- Housing for a small circuit board on the lower end of a moving arm, which dips into machine tools: splashed with coolant, hit by chips.
- Datum: middle of the housing's back, which lies on the arm's front face. The arm reaches only to x = −12; beyond that the back is free.
- Arm: two M5 threads at x = −22, z = ±44.
- Board: 48 × 66 × 1.6 mm, on 3 mm spacers, M3 screws at ±20 and ±29 mm. Plugs and lamps need 12 mm above it.
- Cables: three M12 × 1.5 glands, 15 mm across flats, 17 mm in front of the arm. One enters from above at x = 12, two from below at x = −10 and 12.
- Lid: flat sheet with M3 screws and a 3 × 3 mm foam strip, to be squeezed by a third.
- Yearly need: 120.

At 120 a year a mould doesn't pay, and a folded box would have seams to seal. The housing is milled in one piece from 6061, 72 × 122 × 27 mm.

The end walls are 7 mm thick, to give the glands thread. Their 12 mm holes fit between the 8 mm floor and the seal's ledge, with 2 mm to spare at the ledge. The pocket is 58 × 108 mm with 7 mm corner radii for the cutter, and leaves 14 mm over the board.

A ledge 3 mm wide and 2 mm deep holds the foam strip. The lid closes metal to metal, so the strip is always squeezed from 3 to 2 mm. The lid's screws sit in the corners, outside the seal.

The floor takes blind M3 threads for the board, which don't break through. Only the two M5 holes pierce it, both over the arm; they need sealing washers.

The part in build123d (millimetres):

```python
"""Sensor box. Its back lies on z = 0 and z points away from the arm; the brief's z, up the arm, is y here."""

from build123d import *

UP = (0, 0, 1)
DOWN = (0, 0, -1)
BOTH = (-1, 1)
PITCH = {3: 0.5, 4: 0.7, 5: 0.8, 6: 1, 8: 1.25, 10: 1.5, 12: 1.75, 16: 2}
CLEAR = {3: 3.4, 4: 4.5, 5: 5.5, 6: 6.6, 8: 9, 10: 11, 12: 13.5, 16: 17.5}
POCKET_R = 7
BOX_W = 72
BOX_H = 122
BOX_D = 27
BOX_WALL = 7
BOX_FLOOR = 8
SEAL_W = 3
SEAL_REBATE = 2
BOX_SCREWS, LID_SCREWS = [(-22, side * 44) for side in BOTH], [(a * 31.5, b * 56.5) for a in BOTH for b in BOTH]
GLANDS, GLAND_Z = [(12, 1), (-10, -1), (12, -1)], 17
BOARD_SCREWS = [(a * 20, b * 29) for a in BOTH for b in BOTH]


def bosses(points, way, d, length, mode=Mode.ADD):
    with Locations(*[Plane(origin=p, z_dir=way) for p in points]):
        Cylinder(d / 2, length, align=(Align.CENTER, Align.CENTER, Align.MIN), mode=mode)


def holes(points, way, d, depth):
    if points:
        bosses(points, way, d, depth, Mode.SUBTRACT)


def blind_threads(points, way, d, depth):
    holes(points, way, d, depth)
    holes(points, way, round(d - PITCH[d] + 0.01, 1), depth + 3 * PITCH[d])


def panel(w, h, radius, places=((0, 0),), plane=Plane.XY):
    with BuildSketch(plane) as sketch:
        with Locations(*places):
            RectangleRounded(w, h, radius)
    return sketch.sketch


SEAL_OUTLINE = (BOX_W - 2 * (BOX_WALL - SEAL_W), BOX_H - 2 * (BOX_WALL - SEAL_W), POCKET_R + SEAL_W)

with BuildPart() as box:
    extrude(panel(BOX_W, BOX_H, 3), BOX_D)
    extrude(panel(BOX_W - 2 * BOX_WALL, BOX_H - 2 * BOX_WALL, POCKET_R, plane=Plane.XY.offset(BOX_FLOOR)), BOX_D, mode=Mode.SUBTRACT)
    holes(BOX_SCREWS, UP, CLEAR[5], BOX_FLOOR)
    extrude(panel(*SEAL_OUTLINE, plane=Plane.XY.offset(BOX_D)), -SEAL_REBATE, mode=Mode.SUBTRACT)
    blind_threads([(x, y, BOX_FLOOR) for x, y in BOARD_SCREWS], DOWN, 3, 4.5)
    blind_threads([(x, y, BOX_D) for x, y in LID_SCREWS], DOWN, 3, 8)
    for x, side in GLANDS:
        holes([(x, side * BOX_H / 2, GLAND_Z)], (0, -side, 0), 12, BOX_WALL)

result = box.part
```
